Background: a balancer's rod pulls on a robot's lower arm through an eye between two lugs. The pin joins them. z starts at the machined seat on the near lug and runs inward.

Requirements
1. Near lug: z = 0 to 28. Far lug: z = 88 to 118. Both bored 45.0 mm in line.
2. Eye: centred at z = 58, with a bronze bush 50 long, bored 45.02 mm. A 5 mm wide grease groove runs round its middle.
3. The seat is a 99 mm recess with four M6 threads on a 70 mm circle, at 45 degrees. Access is from this side only.
4. Pull: up to 27 kN, while the eye rocks through about half a turn.
5. Grease comes from an M8 nipple on the near end and must reach the bush's groove.
6. The pin must not turn or wander.
7. 300 a year.

With both lugs carrying, the pin is a short beam. Taking the pull as a point load midway, 13.5 kN × 44.5 mm gives 0.6 kN m and about 67 MPa in a 45 mm section. Strength is easy; wear is the real question, with some 13 MPa on the bush. So it is tempered 42CrMo4, turned, with the journal induction hardened and ground.

The shank measures 44.96 mm, which slides through both lugs and runs free in the bush. It is 118 mm long and ends flush with the far lug.

Since only one side is reachable, a 96 mm flange, 10 thick, is turned in one piece with it. Four M6 screws hold that flange, and so stop the pin from turning and from moving along. Their heads are sunk 6 mm.

An axial hole from the nipple's thread meets a 4 mm cross hole at z = 58, right in the bush's groove. From there the groove spreads the grease all round.

The part in CadQuery (millimetres):

```python
"""Rod pin."""

import math
import cadquery as cq

SLIP = 0.04
LEAD_IN = 1
TAP_DRILL = 6.8
CLEAR = 6.6
HEAD = 10
SKIM = 2  # is cut off a casting's skin where a screw's head or a flange bears
LUG_GAP, LUG_THICK = 30, 30
PIVOT_D, PIVOT_FLANGE, PIVOT_THICK, PIVOT_CROSS_HOLE = 45, 96, 10, 4
PIN_LONG = 2 * (LUG_GAP + LUG_THICK) - SKIM
PIN_FEED = LUG_GAP + LUG_THICK - SKIM


def drill_point(d):
    return d / 2 * math.tan(math.radians(20))


# Flange and shaft, with a lead-in on each outer corner
pin = (
    cq.Workplane("XY", origin=(0, 0, -PIVOT_THICK))
    .circle(PIVOT_FLANGE / 2)
    .extrude(PIVOT_THICK)
    .edges("%CIRCLE")
    .chamfer(LEAD_IN)
    .faces(">Z")
    .workplane()
    .circle((PIVOT_D - SLIP) / 2)
    .extrude(PIN_LONG)
    .faces(">Z")
    .edges()
    .chamfer(LEAD_IN)
)

# Clearance holes for screws, with the heads sunk
pin = (
    pin.faces("<Z")
    .workplane(origin=(0, 0, -PIVOT_THICK))
    .polarArray(70 / 2, 45, 360, 4)
    .cboreHole(CLEAR, HEAD + 2, 6, depth=PIVOT_THICK)
)

# Tapped hole; the drill goes on to the cross hole
drilled = PIVOT_THICK + PIN_FEED + PIVOT_CROSS_HOLE
feed = (
    cq.Workplane("XZ", origin=(0, 0, -PIVOT_THICK))
    .polyline([
        (0, 0),
        (8 / 2, 0),
        (8 / 2, 9),
        (TAP_DRILL / 2, 9),
        (TAP_DRILL / 2, drilled),
        (0, drilled + drill_point(TAP_DRILL)),
    ])
    .close()
    .revolve(360, (0, 0), (0, 1))
)
cross_hole = (
    cq.Workplane("YZ", origin=(0, 0, PIN_FEED))
    .circle(PIVOT_CROSS_HOLE / 2)
    .extrude(PIVOT_D / 2)
)

result = pin.cut(feed).cut(cross_hole)
```
